- Holds a small boat's motor and its propeller tube on one line, so that both enter the hull as a unit.
- Datum: centre of the motor's front face, 45.8 mm above the hull floor. The shaft runs aft and 15° down.
- Motor: Ø27.7 mm, boss Ø10 mm, two M2.5 screws 16 mm apart; 72 g, peak torque 0.03 N·m.
- Along the shaft, aft of the face: coupling Ø10 mm from 5 to 33 mm, tube gland Ø10 mm from 35 to 53 mm, then plain tube Ø6 mm. The gland must stay free to unscrew.
- Floor pocket, in a 2 mm plate: from 27 mm ahead to 56 mm aft of the datum, 20.4 mm wide, narrowing from 13 mm aft to 12.4 mm at its end. The unit is set down 10 mm too far forward and slides aft into place.
- The hull floor is ASA, damp inside.
- Two per boat, 4 a year.

Alignment matters more than strength here, so one piece holds both ends of the line. A 4 mm plate, square to the shaft, takes the motor on its boss and two screws. A cradle 20 mm long grips the plain tube behind the gland, which stays free to unscrew. The cradle is open at the top with flared sides, so the tube is laid in and glued.

A 4 mm web joins plate and cradle. It stays 12 mm below the shaft's axis and so clears the 5 mm radius of coupling and gland by 7 mm.

The foot is 3 mm thick and 73 mm long, and narrows from 20 to 12 mm toward the stern. It drops into the wide part of the pocket and centres itself as it slides aft.

ASA bonds to the ASA floor. With loads this small, 40% infill is enough. The mount is printed standing on its foot.

CAD program (FreeCAD, mm):

```python
"""Motor mount. Holds the motor and the stern tube in line, so that the drive goes into the hull as one.

z = 0 is the hull floor, and y points aft; the centre of the motor's front face lies at (0, 151, 45.8).
"""

import FreeCAD as App
import Part
from FreeCAD import Vector
import math

SHEET = 3
BOND = 0.1  # glue line
KEEL_Z = 23  # flat of the bottom
BOTTOM_WALL = 2.5
FLOOR_Z = KEEL_Z + BOTTOM_WALL
SHAFT_X, SHAFT_SLOPE, TUBE_END_Y, TUBE_END_Z = 50, 15, 320, 26
TUBE_D = 6
TUBE_L = 140
GLAND_L = 18
GLAND_S = TUBE_L - GLAND_L
MOTOR_S = 175
MOTOR_BOSS_D = 10
MOTOR_PITCH = 16
MOUNT_T, MOUNT_W, MOUNT_Y0, MOUNT_Y1, MOUNT_FOOT_W, CRADLE_L = 4, 28, 134, 207, 20, 20


def mirrored(corners):
    return [(-x, y, r) for x, y, r in reversed(corners)]


def outline(corners):
    """The face inside the corners, each rounded to its radius."""
    points = [Vector(x, y, 0) for x, y, r in corners]
    arcs, edges = [], []
    for k, b in enumerate(points):
        r = corners[k][2]
        to_a = (points[k - 1] - b).normalize()
        to_c = (points[(k + 1) % len(points)] - b).normalize()
        half = to_a.getAngle(to_c) / 2
        reach = r / math.tan(half)
        middle = b + (to_a + to_c).normalize() * (r / math.sin(half) - r)
        arcs.append((b + to_a * reach, middle, b + to_c * reach))
    for k, (start, middle, end) in enumerate(arcs):
        edges.append(Part.LineSegment(arcs[k - 1][2], start).toShape())
        edges.append(Part.Arc(start, middle, end).toShape())
    return Part.Face(Part.Wire(edges))


def shaft_line(side, s=0):
    """The place at s along a shaft line: z forward along the shaft, y up. side: 1 port, -1 starboard, 0 on the centreline."""
    start = App.Placement(Vector(side * SHAFT_X, TUBE_END_Y, TUBE_END_Z), App.Rotation(Vector(1, 0, 0), 90 - SHAFT_SLOPE))
    return start * App.Placement(Vector(0, 0, s), App.Rotation())


def mount_foot():
    """The corners of a motor mount's foot, which tapers aft."""
    side = [(TUBE_D, MOUNT_Y1, 3), (MOUNT_FOOT_W / 2, MOUNT_Y0 + 30, 10), (MOUNT_FOOT_W / 2, MOUNT_Y0, 3)]
    return side + mirrored(side)


foot = App.Placement(Vector(0, 0, -FLOOR_Z), App.Rotation())
face, cradle = foot * shaft_line(0, MOTOR_S), foot * shaft_line(0, GLAND_S)


def side_view(half_width, *places):
    """The upright solid with its corners at places (s, up) along the shaft, half_width to each side."""
    points = [(foot * shaft_line(0, s)).multVec(Vector(-half_width, up, 0)) for s, up in places]
    return Part.Face(Part.makePolygon(points + points[:1])).extrude(Vector(2 * half_width, 0, 0))


# motor plate: a disc whose sides run down to the foot
side = Vector(MOUNT_FOOT_W / 2 - MOUNT_W / 2, -30, 0)
right = Vector(MOUNT_W / 2, 0, 0) + side * (-MOUNT_W * side.x / side.dot(side))  # where the side leaves the disc
left = Vector(-right.x, right.y, 0)
rim = Part.Arc(right, Vector(0, MOUNT_W / 2, 0), left).toShape()
sides = Part.makePolygon([
    left,
    Vector(-MOUNT_FOOT_W / 2, -30, 0),
    Vector(-MOUNT_FOOT_W / 2, -60, 0),
    Vector(MOUNT_FOOT_W / 2, -60, 0),
    Vector(MOUNT_FOOT_W / 2, -30, 0),
    right,
])
plate = Part.Face(Part.Wire([rim] + sides.Edges)).extrude(Vector(0, 0, -MOUNT_T))
plate = plate.transformed(face.toMatrix())

block = side_view(TUBE_D - 0.5, (GLAND_S, 3), (GLAND_S - CRADLE_L, 3), (GLAND_S - CRADLE_L, -6), (GLAND_S - 8, -22), (GLAND_S - 8, -45), (GLAND_S, -45))
rib = side_view(MOUNT_T / 2, (MOTOR_S - 1, -12), (GLAND_S - 1, -12), (GLAND_S - 1, -45), (MOTOR_S - 1, -58))
base = outline(mount_foot()).extrude(Vector(0, 0, SHEET))

mount = plate.multiFuse([block, rib, base])
mount = mount.cut(Part.makeBox(100, 200, 100, Vector(-50, 100, -100))).removeSplitter()

# motor boss and screws
for x, r in [(0, MOTOR_BOSS_D / 2 + 0.15), (-MOTOR_PITCH / 2, 1.45), (MOTOR_PITCH / 2, 1.45)]:
    hole = Part.makeCylinder(r, MOUNT_T, Vector(x, 0, -MOUNT_T))
    mount = mount.cut(hole.transformed(face.toMatrix()))

# groove for the stern tube, open at the top
r = TUBE_D / 2 + BOND
bed = Part.Arc(Vector(-r, 0, 0), Vector(0, -r, 0), Vector(r, 0, 0)).toShape()
mouth = Part.makePolygon([
    Vector(r, 0, 0),
    Vector(TUBE_D / 2 + 1, 4, 0),
    Vector(-TUBE_D / 2 - 1, 4, 0),
    Vector(-r, 0, 0),
])
groove = Part.Face(Part.Wire([bed] + mouth.Edges)).extrude(Vector(0, 0, -CRADLE_L))
mount = mount.cut(groove.transformed(cradle.toMatrix()))

result = mount.removeSplitter()
Part.show(result)
```
